Two parallel laser dots give a pipe camera its scale. Each laser needs a holder in the camera's front face, which is the datum.
- Laser: 6 mm body, 8 long, with a 3.9 mm glass nose that reaches 2.4 ahead of it. The nose should end just below the face.
- Seat in the camera: a hole threaded M14 x 1, 9.6 deep, which goes on 13 across to 13.5 below the face, with a wire way behind.
- The two holes lie 65.4 apart, and the beams must stay parallel.
- Nothing may stand out from the face, which gets wiped and scraped.
- Water at 1 bar outside, 0.5 bar of gas inside.
- Fitted and removed from the front.
- 400 a year, two in each crawler.

A flush holder that goes in from the front has no room for a head, so the whole outside is the M14 x 1 thread, 8 long. Thread sealant locks it and keeps the water out. Four holes, 1.8 across and 2 deep, take a pin spanner.

It is turned from 303 stainless, bare, since the face is scraped and a coating would wear.

The laser slides in from behind into a 6.05 bore and is glued there. The bore, 5 long, does not hold the beam's direction closely enough: its 0.05 of play lets the beam lean by 0.6 degrees, or 10 mm at 1 m, and the thread has play too. As drawn, the beams are not sure to be parallel. So each laser must be aimed while its glue sets, until its dot stands still as the insert turns in a collet. Both inserts are then held with their dots on two marks 65.4 apart, 1 m ahead of the face, until the sealant has set. A front wall 3 thick with a 4 mm opening lets the glass nose through and stops the body, so the gas inside cannot push the laser out. The nose then ends 0.6 below the face, where a wiper does not catch it. The spanner holes stop 1 short of the laser's bore.

The part in CadQuery (millimetres):

```python
"""Laser insert. Its origin is on its face; it is screwed in flush with a pin spanner, on thread sealant that seals and locks it."""

import cadquery as cq

LASER_BORE = 6.05
INSERT_D = 14
INSERT_L = 8
INSERT_PINS = 4.25

r = INSERT_D / 2
result = (
    cq.Workplane("XZ")
    .polyline([
        (2, 0),
        (r - 0.2, 0),
        (r, -0.2),
        (r, 0.7 - INSERT_L),
        (r - 0.7, -INSERT_L),
        (LASER_BORE / 2, -INSERT_L),
        (LASER_BORE / 2, -3),
        (2, -3),
    ])
    .close()
    .revolve(360, (0, 0, 0), (0, 1, 0))
    .faces(">Z")
    .workplane(origin=(0, 0, 0))
    .polarArray(INSERT_PINS, 0, 360, 4)
    .hole(1.8, 2)
)
```
